An overhung wheel on a mobile platform pushes one frame post down and the next one up. This part ties the two posts, so that the wheel stays upright.

Datum: the point midway between the two fixing lines, 74 mm above the lower rail.
- Post sides lie in one plane, the inner 20 mm wide and the outer, toward the wheel, 40 mm, with fixing lines at ±75 mm, each 10 mm from the post's inner edge. They accept M5 screws at any height.
- The upper rail's underside is 71 mm above the datum.
- Motor cables pass through at 15 mm toward the wheel and 41 mm up, in a rubber grommet whose groove is 35 mm across and 2.5 mm wide.
- Load: 530 N, down on one post and up on the other, over a bump.
- 40 a year, indoors.

A flat sheet stops the two posts sliding past each other and holds the grommet too, which a diagonal brace would not. I cut it by laser from 2.5 mm 5052-H32, the thickness that the grommet's groove takes.

The web is 170 x 140 mm: it covers the inner post and the nearer half of the outer one, and clears the rails by 4 mm below and 1 mm above. Even beside the 35 mm hole the shear is only 530/(105 x 2.5) = 2 MPa.

The screws see more. Each post gets three, 56 mm apart. The 530 N acts 75 mm from the middle, so the top and bottom screws, 112 mm apart, take 355 N sideways and a third of the load downward, about 400 N in all. A closer row would raise that. The corners have a 3 mm radius.

The model, in OpenSCAD:

```openscad
// Shear web, drawn flat about the datum: x points toward the wheel and y up.

$fn = 96;

M5_CLEAR = 5.5;
DECK = 750;
SEAM = DECK / 4;
TAB = 15;
BAR = 20;
INNER = SEAM + TAB / 2;
// shear web from each inner post to its wide post
WEB_L = 170;
WEB_H = 140;
WEB_Z = 131;
WEB_PITCH = 56;
WEB_Y = INNER + (WEB_L - BAR) / 2;
GROMMET_HOLE = 35;
SHEET = 2.5;
DRIVER_AT = [72, 285];
MOTOR_LANE_Z = 172;
SIDES = [1, -1];
WEB_SCREWS = [for (s = SIDES, k = [-1, 0, 1]) [s * (WEB_L - BAR) / 2, k * WEB_PITCH]];
GROMMET_AT = [DRIVER_AT[1] - WEB_Y, MOTOR_LANE_Z - WEB_Z];
CORNER_R = 3;

module rounded_rectangle(l, h, r) {
    offset(r = r)
        square([l - 2 * r, h - 2 * r], center = true);
}

module web() {
    linear_extrude(height = SHEET, center = true)
        difference() {
            rounded_rectangle(WEB_L, WEB_H, CORNER_R);
            for (p = WEB_SCREWS)
                translate(p)
                    circle(d = M5_CLEAR);
            translate(GROMMET_AT)
                circle(d = GROMMET_HOLE);
        }
}

web();
```
